- Passes motion from a servo's motor pinion to its second gear, at about 3,200 rpm.
- Turns freely on a fixed steel pin, 1.0 mm across. Heights are in mm from the 2.6 mm thrust boss round the pin's foot; the deck lies 0.3 below it.
- Driven by: 9 teeth, module 0.2, shift 0.3, tips 2.33; axis 5.72 away; teeth from -0.1 to 1.25; 5.33:1.
- Drives: 48 teeth, module 0.2, shift -0.4, tips 9.88; axis 6.02 away; teeth from 1.3 to 2.4; 4:1.
- All teeth have a 20° pressure angle.
- Another gear on the same pin starts at 2.7.
- Case wall at radius 5.2; a 1.8 mm shaft collar stands 6.02 away, up to 0.7.
- Delivers 4.2 mN m.
- Room humidity, grease; 300,000 a year.

Both ratios are given, so this is a 48-tooth wheel and a 12-tooth pinion in one piece. Together they are 2.5 tall, which leaves 0.1 of end play at each end.

The wheel measures 9.86 over the tips. It passes the neighbouring shaft collar by 0.19, so there is little room for a larger one. Its face is 0.9, and the gear it drives passes 0.3 above it.

The pinion's root is 2.08 across over a 1.05 bore, a wall of about 0.5 mm. Injection-moulded PA6 fills that, and the tooth force is only 4.2/1.2 = 3.5 N. The price is swelling: 0.7% over a 5.7 mm centre distance is 0.04 mm. The wheel is therefore moulded with 0.05 of backlash and 0.08 of root clearance, so it still runs free at room humidity. Lasting damp is another matter: at 1.2% of swelling the backlash is gone.

The underside stays flat. The gates sit outside the thrust boss, where their stubs have 0.4 over the deck.

The part in CadQuery (millimetres):

```python
"""First gear. Wheel and pinion in one, free on the gear pin.

It stands on z = 0, which is 0.1 above the thrust boss. DECK_TOP and the heights worked out from it count from the servo's base.
"""

import math
import cadquery as cq

DECK_TOP = 15.9
LEAD_IN = 0.3
PIN_X, MOTOR_CENTRES = 6.02, 5.72
TIP_CLEARANCE, NYLON_TIP_CLEARANCE = 0.2, 0.4  # in modules


class Stage:
    def __init__(self, centres, module, pinion, wheel, shifts, tips, clearance=TIP_CLEARANCE):
        self.centres, self.module = centres, module
        self.pinion, self.wheel = pinion, wheel
        self.shifts, self.tips, self.clearance = shifts, tips, clearance


STAGE_1 = Stage(MOTOR_CENTRES, 0.2, 9, 48, (0.3, -0.55), (2.33, 9.86), NYLON_TIP_CLEARANCE)
STAGE_2 = Stage(PIN_X, 0.2, 12, 48, (0.3, -0.4), (2.96, 9.88))
PRESSURE_ANGLE = 20
PINION_ROUND, WHEEL_ROUND = 0.35, 0.55  # the heights of the root fillets, in modules
RUN_PLAY = 0.05
END_PLAY, GAP = 0.1, 0.3  # at each end of a gear; between faces that pass each other
PIN_D = 1.0
GEAR_1_FACE = 0.9
GEAR_2_FACE = 1.1
THRUST_TOP = DECK_TOP + GAP
GEAR_1_Z = THRUST_TOP + END_PLAY
GEAR_2_Z = GEAR_1_Z + GEAR_1_FACE + GAP
GEAR_3_Z = GEAR_2_Z + GEAR_2_FACE + GAP
GEAR_1_L = GEAR_3_Z - GEAR_1_Z - END_PLAY


def polar(r, angle):
    return (r * math.cos(math.radians(angle)), r * math.sin(math.radians(angle)))


def bore(d, z0, z1, lead_in=LEAD_IN):
    """A bore from z0 to z1, with a chamfer at its mouth z0, as a solid to subtract."""
    way = math.copysign(lead_in, z1 - z0)
    return (
        cq.Workplane("XZ")
        .polyline([(0, z0), (d / 2 + lead_in, z0), (d / 2, z0 + way), (d / 2, z1), (0, z1)])
        .close()
        .revolve(360, (0, 0), (0, 1))
    )


def end_chamfer(d, top, size=LEAD_IN):
    """The ring that, subtracted, chamfers the ends of teeth or serrations."""
    return (
        cq.Workplane("XZ")
        .polyline([(d / 2 - size, top), (d / 2 + size, top - 2 * size), (d / 2 + size, top)])
        .close()
        .revolve(360, (0, 0), (0, 1))
    )


def spur_outline(z, module, teeth, shift, tip_d, root_d, root_round=PINION_ROUND):
    """Involute teeth with round roots. A tooth lies on +x."""
    alpha = math.radians(PRESSURE_ANGLE)
    base_r, tip_r, root_r = module * teeth / 2 * math.cos(alpha), tip_d / 2, root_d / 2
    involute = lambda a: math.tan(a) - a
    thickness = math.pi / 2 + 2 * shift * math.tan(alpha)
    half = lambda r: math.degrees(thickness / teeth + involute(alpha) - involute(math.acos(min(base_r / r, 1))))
    foot_r = root_r + root_round * module
    start = max(base_r, foot_r)
    radii = [start + (tip_r - start) * f for f in (0, 0.1, 0.35, 0.65, 1)]
    pitch = 360 / teeth
    outline = cq.Workplane("XY", origin=(0, 0, z)).moveTo(*polar(foot_r, -half(foot_r)))
    for k in range(teeth):
        middle = k * pitch
        rising = [polar(r, middle - half(r)) for r in radii]
        falling = [polar(r, middle + half(r)) for r in reversed(radii)]
        if foot_r < base_r:
            outline = outline.lineTo(*rising[0])
        outline = (
            outline.spline(rising[1:], includeCurrent=True)
            .threePointArc(polar(tip_r, middle), falling[0])
            .spline(falling[1:], includeCurrent=True)
        )
        if foot_r < base_r:
            outline = outline.lineTo(*polar(foot_r, middle + half(foot_r)))
        outline = outline.threePointArc(
            polar(root_r, middle + pitch / 2), polar(foot_r, middle + pitch - half(foot_r))
        )
    return outline.close()


def wheel_outline(z, stage):
    root_d = 2 * (stage.centres - stage.clearance * stage.module) - stage.tips[0]
    return spur_outline(z, stage.module, stage.wheel, stage.shifts[1], stage.tips[1], root_d, WHEEL_ROUND)


def pinion_outline(z, stage):
    root_d = 2 * (stage.centres - stage.clearance * stage.module) - stage.tips[1]
    return spur_outline(z, stage.module, stage.pinion, stage.shifts[0], stage.tips[0], root_d, PINION_ROUND)


result = (
    wheel_outline(0, STAGE_1)
    .extrude(GEAR_1_FACE)
    .union(pinion_outline(GEAR_1_FACE, STAGE_2).extrude(GEAR_1_L - GEAR_1_FACE))
    .cut(end_chamfer(STAGE_2.tips[0], GEAR_1_L))
    .cut(bore(PIN_D + RUN_PLAY, 0, GEAR_1_L))
)
```
